Design the fixed half of a bolted joint that hangs a track guide under a side beam. The guide has to come off for repairs; this piece stays on the beam.

Measure from the centre of the bolt line. The beam's flat underside is 30 above it. A hanger plate, 12 thick, lies against the lug's outboard face, with two 13.5 holes 18 either side of centre along the track. M12 bolts enter from the hanger's side, and nobody can reach behind with a spanner. Roller mountings on both sides leave a gap of 110 along the beam.

In a turn the guide pushes sideways with up to 2.4 kN, 92.5 below the bolts. It sits in mud. We need 4,800 a year.

With no room for a nut, the lug itself has to hold the threads. I use 12 mm S355 plate, one bolt diameter of thread for each M12, welded to the beam's underside.

It is 74 wide, which leaves 18 on each side for the welding torch. It reaches 20 below the bolt line and 30 above it to the beam. The weakest section is through the two holes: 2.4 kN x 92.5 = 222 N m over (74 - 24) x 12² / 6 = 1,200 mm³ gives 185 MPa. At the weld the lever grows to 122.5, but the full width brings it down to about 165 MPa.

Laser cutting gives the outline with its two lower corners rounded to 6. The holes are drilled and tapped in a jig. Each guide hangs on eight of these lugs, 250 apart, and its 13.5 holes give only 0.75 round each bolt. So a fixture must also hold the lugs by their holes while they are welded to the beam, so that any guide fits any beam.

CAD program (CadQuery, mm):

```python
"""Guide lug."""

import cadquery as cq

AXIS_Z = 270
BEAM_H = 120
HANGER_T = 12
HANGER_W = 74
HANGER_BOLT = 18
HANGER_BOLT_Z = 180
HANGER_EDGE = 20
BOLT_D = 12
PLATE_R = 6
BEAM_BOTTOM = AXIS_Z - BEAM_H / 2

plate = (
    cq.Workplane("XY")
    .box(
        HANGER_W,
        BEAM_BOTTOM - HANGER_BOLT_Z + HANGER_EDGE,
        HANGER_T,
        centered=(True, False, True),
    )
    .translate((0, -HANGER_EDGE, 0))
    .edges("|Z and <Y")
    .fillet(PLATE_R)
    .faces(">Z")
    .workplane(origin=(0, 0, 0))
    .pushPoints([(-HANGER_BOLT, 0), (HANGER_BOLT, 0)])
    .hole(BOLT_D)
)

result = plate
```
